This is the lower half of a toy quadcopter's body, 100,000 a year, as light as possible (mm from the craft's centre, nose to −y, seam at z = 0). The upper half has 3 mm bosses at (±13.5, −50), (0, 62), 54 out at 41°, 139°, 221° and 319°, and, at each rotor axis 120 out on the diagonals, 12.5 inboard and 8.8 to either side; there, and on two lugs that reach 13.1 from the axis at 55° to either side of outboard, each drive rests at z = −1, its 23 mm gear and shaft reaching down to −12.9, and the pinion of its motor, 13.2 inboard, to −12.5. It also takes legs at 48°, 132°, 228° and 312° (tenon 5.6 x 3 x 6.3, 45.6 out, screw 39 out; 3 N sideways 36 below), lamp lenses 19 x 5.8, 75 out, a 16.4 camera neck at y = −61 with a key 2 wide at its underside, a cell 25 x 42 x 7.5 from y = −18.5, z = −15.2, its door (pivots y = −20, z = −14.8; latch y = 41), and boards at (±12, ±14, −1), on silicone dampers that hold the board at −0.35, at (±8.5, −36.5, −7), and at (−11, 49, −9) and (7.5, 53.4, −9), where a switch lever 2 x 1.5 with 2 of travel passes through the belly round (−3, 49). Along each arm run two 0.9 and two 0.6 leads.

Mass decides the wall. I mould the shell in polypropylene at 0.8 mm, which gives under a knock instead of cracking, and put stiffness where the loads enter.

A lip 1 mm high and 0.6 mm thick runs along the seam, leaving out the nose and the pods' tips, and locates the upper half. Under every upper boss stands a screw well whose rim takes the boss, so a 1.4 mm screw from below pulls the halves together without shear.

The leg's 3 N on a 36 mm lever is 108 N mm, too much for a bare wall. Each tenon therefore has a socket with 0.8 mm walls, tied by webs to the floor and to the leg's screw boss.

The cell's bay is a box inside the belly. Its roof carries the four posts of the middle board, each with a 2.8 mm spigot for its screw to bear on. The roof is open behind the cell, for the slack of the leads and for the latch. Windows under the gears save a little more plastic.

The part in build123d (millimetres):

```python
"""Lower shell."""

import functools
import math
from build123d import *

ARM = 120  # centre to rotor axis
ARM_ANGLES = (45, 135, 225, 315)
WALL = 0.8
LIP, LIP_FROM, LIP_TO, LIP_TAPER = 1, 0.6, 1.2, 8  # on the lower shell's rim: its height, and how far its faces lie inside the outline
POD_SLIT = (10, 0.6)  # in the seam at each pod's tip
DRAFT = 1.5
ARM_BOTTOM = -6
POD_R = 14.5
NECK = (88, 39, -30)  # blend between arm and pod: along the arm, across it, radius
NOSE_Y = -61
NOSE_CHEEK, NOSE_BLEND = (12.5, -54, 6, 4), (26, -48, -5, 5)
WAIST = (85, 0, -50, 8)
TAIL_BLEND, TAIL = (31.5, 56.3, -7, 5.5), (0, 56, 21, 5)
ARM_SHOULDER = 5.5
CHEEK_AT = (12.9, -53.2)
BELLY = ((NOSE_Y, 11.5, -11.5, 2), (-48, 16.5, -15, 2.6), (-25, 22, -19.5, 3.6), (0, 23, -20, 3.6), (25, 23, -20, 3.6),
         (45, 21, -18.5, 3.4), (60, 16, -13.5, 2.8), (69, 9, -8, 2.4), (72, 4, -4, 2.4))
BELLY_Z = -16.5  # flat that holds the door
CUP_R, CUP_END_R, CUP_Z, CUP_FILLET, CUP_WINDOW = 13.5, 7.2, -14.5, 5, 15.6  # gear cup under the pod
SCREW_L = 6
PILOT, CLEAR, BOSS, HEAD_ROOM = 1.1, 1.6, 3, 3.2
POD_SCREW, ROOT_SCREW, EAR_NECK = (-12.5, 8.8), 54, 2  # each side of a motor, from the rotor axis; along each arm
ROOT_ANGLES = (41, 139, 221, 319)  # a driver passes beside each leg
BODY_SCREWS = ((13.5, -50), (-13.5, -50), (0, 62))
WIRE_CLIPS = (60, 92)
WIRE_SIDE = 5
WIRE_SLOT = 1.7
MODULE = 0.3
PINION_TEETH = 13
GEAR_TEETH = 75
CENTRES = MODULE * (PINION_TEETH + GEAR_TEETH) / 2
HOUSING_Z = -7.4
SPIDER_T = 1
LUG_ANGLE = 55
LEDGE_R = 12.3
LEG_ANGLES = (48, 132, 228, 312)
LEG_SCREW = 39
LEG_TENON_AT = 45.6
LEG_TENON = (5.6, 3, 6.3)
LAMP_AT = 75
LENS = (19, 5.8)
RING_NECK = 16.4
VIDEO_AT = (0, -36.5, -7)
VIDEO_HOLES = 8.5
CELL = (25, 42, 7.5)  # pouch cell 752540
CELL_Y = -18.5
BAY_X, BAY_END, BAY_ROOF = 14, 41, -7.1
HINGE_Y = -20
HINGE_PIN = 1.6
DOOR_SWING = 120
FLANGE_TOP = -12.7
HINGE_Z = BELLY_Z + WALL + 0.1 + HINGE_PIN / 2
BAY_START = HINGE_Y - (HINGE_Z - BELLY_Z) * math.tan(math.radians(DOOR_SWING / 2))
LATCH_W = 10
LATCH_SILL = -15
PCB_T = 0.8
FLIGHT_HOLES = (12, 14)
POST_TOP = -1
DAMPER_T = 0.8
DAMPER_SQUEEZE = 0.15
SPIGOT_D = 2.8
FLIGHT_Z = POST_TOP + DAMPER_T - DAMPER_SQUEEZE
SPIGOT_TOP = FLIGHT_Z + PCB_T + DAMPER_T - DAMPER_SQUEEZE
SWITCH_AT = (0, 49, -9)
SWITCH_X = -3
SWITCH_HOLES = ((-11, 0), (7.5, -4.4))
SWITCH_LEVER = (2, 1.5, 4)
SWITCH_TRAVEL = 2


def turned(angle, x, y=0.0):
    c, s = math.cos(math.radians(angle)), math.sin(math.radians(angle))
    return x * c - y * s, x * s + y * c


def both_sides(half):
    return [*half, *[(-x, *rest) for x, *rest in half[::-1] if x]]


def corners(x, y):
    """Four places, in the order of the arms."""
    return [(x, y), (-x, y), (-x, -y), (x, -y)]


def belt(circles, grow=0.0, plane=Plane.XY):
    """The outline of a belt laid anticlockwise round circles; it passes inside those of negative radius."""
    circles, runs, edges = [(x, y, r + grow) for x, y, r, *_ in circles], [], []
    for (x0, y0, r0), (x1, y1, r1) in zip(circles, circles[1:] + circles[:1]):
        way = math.atan2(y1 - y0, x1 - x0) - math.asin((r1 - r0) / math.hypot(x1 - x0, y1 - y0))
        out = Vector(math.sin(way), -math.cos(way))
        runs.append((Vector(x0, y0) + out * r0, Vector(x1, y1) + out * r1))
    for (a, b), (c, _) in zip(runs, runs[1:] + runs[:1]):
        edges += [Edge.make_line(a, b), Edge.make_tangent_arc(b, b - a, c)]
    return plane * Wire(edges)


def prism(circles, z0, z1, grow=0.0, draft=0.0):
    """A belt outline raised from z0 to z1; it narrows on the way by the draft."""
    if not draft:
        return Solid.extrude(Face(belt(circles, grow, Plane.XY.offset(z0))), (0, 0, z1 - z0))
    lean = abs(z1 - z0) * math.tan(math.radians(draft))
    return Solid.make_loft([belt(circles, grow, Plane.XY.offset(z0)), belt(circles, grow - lean, Plane.XY.offset(z1))], ruled=True)


def oblong(length, width, x=0.0, y=0.0, angle=0.0):
    dx, dy = turned(angle, (length - width) / 2)
    return [(x - dx, y - dy, width / 2), (x + dx, y + dy, width / 2)]


def panel(length, width, r, x=0.0, y=0.0):
    return [(x + dx, y + dy, r) for dx, dy in corners(length / 2 - r, width / 2 - r)]


def post(d, free, root, at=(0, 0), draft=0.6):
    """A boss or core pin, d across at its free end, widening toward its root."""
    plane = Plane((*at, free), z_dir=(0, 0, math.copysign(1, root - free)))
    if not draft:
        return Solid.make_cylinder(d / 2, abs(root - free), plane)
    return Solid.make_cone(d / 2, d / 2 + abs(root - free) * math.tan(math.radians(draft)), abs(root - free), plane)


def span(a, b):
    """The solid between two polygons, corner to corner."""
    return Solid(Shell([Face(Wire.make_polygon(side)) for side in (a, b, *[(a[k - 1], a[k], b[k], b[k - 1]) for k in range(len(a))])]))


def rib(x0, x1, y0, y1, free, root, draft=0.6):
    """A straight rib or pocket, to size at its free end, widening toward its root."""
    lean = abs(root - free) * math.tan(math.radians(draft))
    return span(*([(x0 - g, y0 - g, z), (x1 + g, y0 - g, z), (x1 + g, y1 + g, z), (x0 - g, y1 + g, z)] for g, z in ((0, free), (lean, root))))


def gusset(x0, x1, free, root, thick=0.7, draft=0.6):
    """A three-cornered web on the x axis: it reaches the height free at x0, and runs out at x1."""
    lean = abs(root - free) * math.tan(math.radians(draft))
    return span(*([(x0, side * thick / 2, free), (x0, side * (thick / 2 + lean), root), (x1, side * (thick / 2 + lean), root)] for side in (1, -1)))


def swell(outline, height, wall=0.0, fan=0.0):
    """Half a cushion on a belt outline, lofted through its contours; fan tilts its far side about x."""
    contours, last = [], math.radians(84)
    for k in range(7):
        rise, roll = math.sin(last * k / 6) / math.sin(last), (1 - math.cos(last * k / 6)) / (1 - math.cos(last))
        z, tilt = math.copysign(abs(height) - wall, height) * rise, math.radians(fan * rise)
        lean = abs(z) * math.tan(math.radians(DRAFT))
        plane = Plane((0, 0, z), (1, 0, 0), (0, math.sin(tilt), math.cos(tilt)))
        contours.append(belt([(x, y / math.cos(tilt), r - wall - lean - (shoulder - wall) * roll) for x, y, r, shoulder in outline], 0, plane))
    return Solid.make_loft(contours)


def arch(y, half, high, n):
    lean, points = abs(high) * math.tan(math.radians(2 * DRAFT)), []
    for k in range(13):
        c, s = math.cos(k * math.pi / 12), math.sin(k * math.pi / 12)
        r = (abs(c) ** n + abs(s) ** n) ** (-1 / n)
        points.append(Vector((half - lean * r * s) * r * c, y, high * r * s))
    ways = [Vector(-lean, 0, way * high) * math.pi / 12 for way in (1, -1)]
    return Wire([Edge.make_spline(points, ways, parameters=list(range(13)), scale=False), Edge.make_line(points[-1], points[0])])


@functools.cache
def hull(rows, wall=0.0):
    """A long half body, lofted through arches; with wall, the room inside it."""
    lines, arches = Edge.make_spline([(y, half, abs(high)) for y, half, high, n in rows], parameters=[row[0] for row in rows]), []
    for k in range(19):
        (y, half, high), way = lines.position_at(k / 18), lines.tangent_at(k / 18)
        (y0, *_, n0), (y1, *_, n1) = next((a, b) for a, b in zip(rows, rows[1:]) if y <= b[0] + 1e-6)
        half, high = (size - wall * (math.hypot(1, slope / way.X) - slope / way.X * (k == 0)) for size, slope in ((half, way.Y), (high, way.Z)))
        arches.append(arch(y + wall * (k == 0), half, math.copysign(high, rows[0][2]), n0 + (n1 - n0) * (y - y0) / (y1 - y0)))
    return Solid.make_loft(arches)


def on_arms(*shapes, at=0.0, angles=ARM_ANGLES):
    return [Rot(0, 0, angle) * Pos(at, 0, 0) * shape for angle in angles for shape in shapes]


def arm_outline(angle):
    along, across, r = NECK
    return [(*turned(angle, x, y), radius, ARM_SHOULDER) for x, y, radius in ((along, -across, r), (ARM, 0, POD_R), (along, across, r))]


FRAME = both_sides([NOSE_CHEEK, NOSE_BLEND, *arm_outline(-45), WAIST, *arm_outline(45), TAIL_BLEND, TAIL])
CUP = [(0, 0, CUP_R), (-CENTRES, 0, CUP_END_R)]
EARS = [(POD_SCREW[0], side * POD_SCREW[1]) for side in (1, -1)]
POD_SCREWS = [turned(angle, ARM + x, y) for angle in ARM_ANGLES for x, y in EARS]
ROOT_SCREWS = [turned(angle, ROOT_SCREW) for angle in ROOT_ANGLES]
SEAM_SCREWS = [*ROOT_SCREWS, *BODY_SCREWS]
SMALL_BOARD_SCREWS = [*both_sides([(VIDEO_HOLES, *VIDEO_AT[1:])]), *[(x, SWITCH_AT[1] - y, SWITCH_AT[2]) for x, y in SWITCH_HOLES]]


@functools.cache
def lower_skin(wall=0.0):
    with BuildPart() as cup:
        extrude(Face(belt(CUP, -wall)), amount=-CUP_Z - wall, dir=(0, 0, -1))
        draft(cup.faces().filter_by(Axis.Z, reverse=True), Plane.XY.reverse(), DRAFT)
        fillet(cup.edges().group_by(Axis.Z)[0], CUP_FILLET - wall)
    belly = hull(BELLY, wall).split(Plane.XY.offset(BELLY_Z + wall), Keep.TOP)
    return swell(FRAME, ARM_BOTTOM, wall).fuse(*on_arms(cup.part.solid(), at=ARM)).fuse(belly)


def nose_hole():
    return Solid.make_cylinder(RING_NECK / 2 + 0.1, 3, Plane((0, NOSE_Y - 1, 0), z_dir=(0, 1, 0)))


def seam_band(z0, z1, outer, inner, taper=0.0):
    """A band along the seam, between two distances inside the outline; it leaves out the nose."""
    band = prism(FRAME, z0, z1, -outer, taper).cut(prism(FRAME, z0 - 0.1, z1 + 0.1, -inner))
    return band.cut(rib(-CHEEK_AT[0], CHEEK_AT[0], NOSE_Y - 1, NOSE_Y + 5, z1 + 1, z0 - 1, 0))


def pod_slits(high):
    return on_arms(rib(POD_R - 3, POD_R + 1, -POD_SLIT[0] / 2, POD_SLIT[0] / 2, high, 0, 0), at=ARM)


def clip(slot, top, root, length=3):
    """Two lugs that grip a wire which runs along x."""
    return [rib(-length / 2, length / 2, *sorted((side * slot / 2, side * (slot / 2 + WALL))), top, root) for side in (1, -1)]


def bay(grow=0.0):
    """The room for the cell, or with grow the outside of its walls."""
    lean = (BAY_ROOF - BELLY_Z) * math.tan(math.radians(0.6))
    return rib(-BAY_X - grow + lean, BAY_X + grow - lean, BAY_START - grow + lean, BAY_END + grow - lean, BAY_ROOF + grow, BELLY_Z + (WALL / 2 if grow else -1))


def hinge_notches():
    return [rib(x - 1, x + 1, HINGE_Y - HINGE_PIN / 2 - 0.1, HINGE_Y + HINGE_PIN / 2 + 0.1, HINGE_Z + HINGE_PIN / 2 + 0.1, BELLY_Z - 1, 0) for x in (BAY_X, -BAY_X)]


def latch_notch():
    """The window in the bay's end wall, on whose sill the door's hook lies."""
    return rib(-LATCH_W / 2 - 0.5, LATCH_W / 2 + 0.5, BAY_END - 0.6, BAY_END + 2, LATCH_SILL, BAY_ROOF + 2, 3)


def screw_seats():
    """Where each shell screw's head bears."""
    return [(at, -SPIDER_T - WALL) for at in POD_SCREWS] + [(at, -WALL) for at in SEAM_SCREWS]


def leg_tenon(grow=0.0):
    """The tenon on a leg's root, or with grow its socket."""
    length, width, high = LEG_TENON
    return prism(oblong(length, width, LEG_TENON_AT), ARM_BOTTOM, ARM_BOTTOM + high + (grow + 0.2 if grow else 0), grow, 0.6)


floor, roof, cell_end = ARM_BOTTOM + WALL / 2, BAY_ROOF + WALL / 2, CELL_Y + CELL[1]
with BuildPart() as shell:
    add(lower_skin())
    add(lower_skin(WALL), mode=Mode.SUBTRACT)
    # the lip that locates the upper shell; it leaves out the nose and the pods' tips
    add(seam_band(ARM_BOTTOM, 0, WALL / 4, LIP_TO) & lower_skin(WALL / 2))
    add(seam_band(0, LIP, LIP_FROM, LIP_TO, LIP_TAPER).cut(*pod_slits(LIP + 1)))
    # screw wells; posts for the small boards; ledges for the drives' lugs; clips for the arms' leads
    tall = [post(HEAD_ROOM + 2 * WALL, seat + WALL, BELLY_Z, at) for at, seat in screw_seats()]
    tall += [post(BOSS, z, BELLY_Z - 1, (x, y)) for x, y, z in SMALL_BOARD_SCREWS]
    tall += on_arms(*[Rot(0, 0, angle) * rib(LEDGE_R, POD_R + 1, -0.5, 0.5, -SPIDER_T, HOUSING_Z - 1) for angle in (LUG_ANGLE, -LUG_ANGLE)], at=ARM)
    tall += [Rot(0, 0, angle) * Pos(at, WIRE_SIDE * (-1) ** k) * lug for k, angle in enumerate(ARM_ANGLES) for at in WIRE_CLIPS for lug in clip(WIRE_SLOT, -0.2, ARM_BOTTOM)]
    add(lower_skin(WALL / 2) & Compound(tall))
    # the wells' rims take the upper bosses, and in the pods the drives' ears under them
    add([post(HEAD_ROOM + 2 * WALL, 0, 1, at, 0).cut(post(BOSS + 0.2, 0, 1, at, 8)) for at in SEAM_SCREWS])
    rims = [post(HEAD_ROOM + 2 * WALL, -SPIDER_T, 1, at, 0).cut(post(BOSS + 0.15, -SPIDER_T, 1, at, 4)) for at in EARS]
    way = rib(POD_SCREW[0] - EAR_NECK / 2 - 0.15, POD_SCREW[0] + EAR_NECK / 2 + 0.15, -POD_SCREW[1], POD_SCREW[1], -SPIDER_T, 1, 4)
    add(on_arms(*[ring.cut(way) for ring in rims], at=ARM))
    add([post(HEAD_ROOM, seat, BELLY_Z - 1, at) for at, seat in screw_seats()], mode=Mode.SUBTRACT)
    add([post(CLEAR, 0.5, -3, at, 0) for at, _ in screw_seats()], mode=Mode.SUBTRACT)
    add([post(PILOT, z + PCB_T - SCREW_L - 0.6, z + 1, (x, y), 0) for x, y, z in SMALL_BOARD_SCREWS], mode=Mode.SUBTRACT)
    # sockets for the legs, tied to their screw bosses and to the floor by webs
    webs = [Pos(LEG_TENON_AT, 0) * Rot(0, 0, angle) * gusset(1, reach, -0.4, floor) for angle, reach in ((0, 11.5), (90, 8), (-90, 8))]
    webs += [rib(LEG_SCREW, LEG_TENON_AT, -0.35, 0.35, -1.2, floor), gusset(LEG_SCREW, LEG_SCREW - 5.5, -1.2, floor)]
    add(on_arms(post(BOSS, -0.6, floor, (LEG_SCREW, 0)), leg_tenon(WALL + 0.05), *webs, angles=LEG_ANGLES))
    add(on_arms(post(PILOT, 0, ARM_BOTTOM - 1, (LEG_SCREW, 0), 0), leg_tenon(0.05), angles=LEG_ANGLES), mode=Mode.SUBTRACT)
    # battery bay; on its roof stand the flight board's posts, each with ribs under its damper and a spigot for its screw to bear on
    add(bay(WALL))
    with Locations(*corners(*FLIGHT_HOLES)):
        add([post(SPIGOT_D, SPIGOT_TOP, roof), *[Rot(0, 0, angle) * rib(-2.2, 2.2, -0.35, 0.35, POST_TOP, roof) for angle in (45, -45)]])
    add([bay(), *hinge_notches(), latch_notch()], mode=Mode.SUBTRACT)
    add([prism(panel(17, 15, 2, 0, y), BAY_ROOF - 1, BAY_ROOF + 2) for y in (-8, 13)], mode=Mode.SUBTRACT)
    add(rib(0.1 - BAY_X, BAY_X - 0.1, cell_end + 1.4, BAY_END - 0.1, BAY_ROOF - 0.5, BAY_ROOF + 2, 0), mode=Mode.SUBTRACT)  # the leads' slack and the latch rise through the roof
    add([post(PILOT, SPIGOT_TOP - SCREW_L - 0.8, SPIGOT_TOP, at, 0) for at in corners(*FLIGHT_HOLES)], mode=Mode.SUBTRACT)
    # stops for the cell's ends and sides; the rear ones also stop the door
    add(rib(-6, 6, CELL_Y - 1.2, CELL_Y - 0.4, BAY_ROOF - 3, roof))
    stops = [(cell_end + 0.8, CELL[0] / 2 - 2, FLANGE_TOP), *[(y, CELL[0] / 2 + 0.3, FLANGE_TOP + 0.5) for y in (-9, 9)]]
    add([rib(*sorted((side * x, side * (BAY_X + 0.3))), y - 0.4, y + 0.4, z, roof) for y, x, z in stops for side in (1, -1)])
    # windows for gears, lamps, switch and camera
    add(on_arms(post(CUP_WINDOW, CUP_Z - 1, CUP_Z + WALL + 0.1, (ARM, 0), 0), prism(oblong(*LENS, LAMP_AT), ARM_BOTTOM - 1, ARM_BOTTOM + WALL + 0.1, 0.1)), mode=Mode.SUBTRACT)
    add(prism(panel(SWITCH_LEVER[0] + SWITCH_TRAVEL + 1, SWITCH_LEVER[1] + 1, 0.5, SWITCH_X, SWITCH_AT[1]), BELLY_Z - 1, BELLY_Z + 3), mode=Mode.SUBTRACT)
    add([nose_hole(), rib(-1.1, 1.1, NOSE_Y - 1, NOSE_Y + 2, -RING_NECK / 2 - 1, 0, 0)], mode=Mode.SUBTRACT)

result = shell.part
```
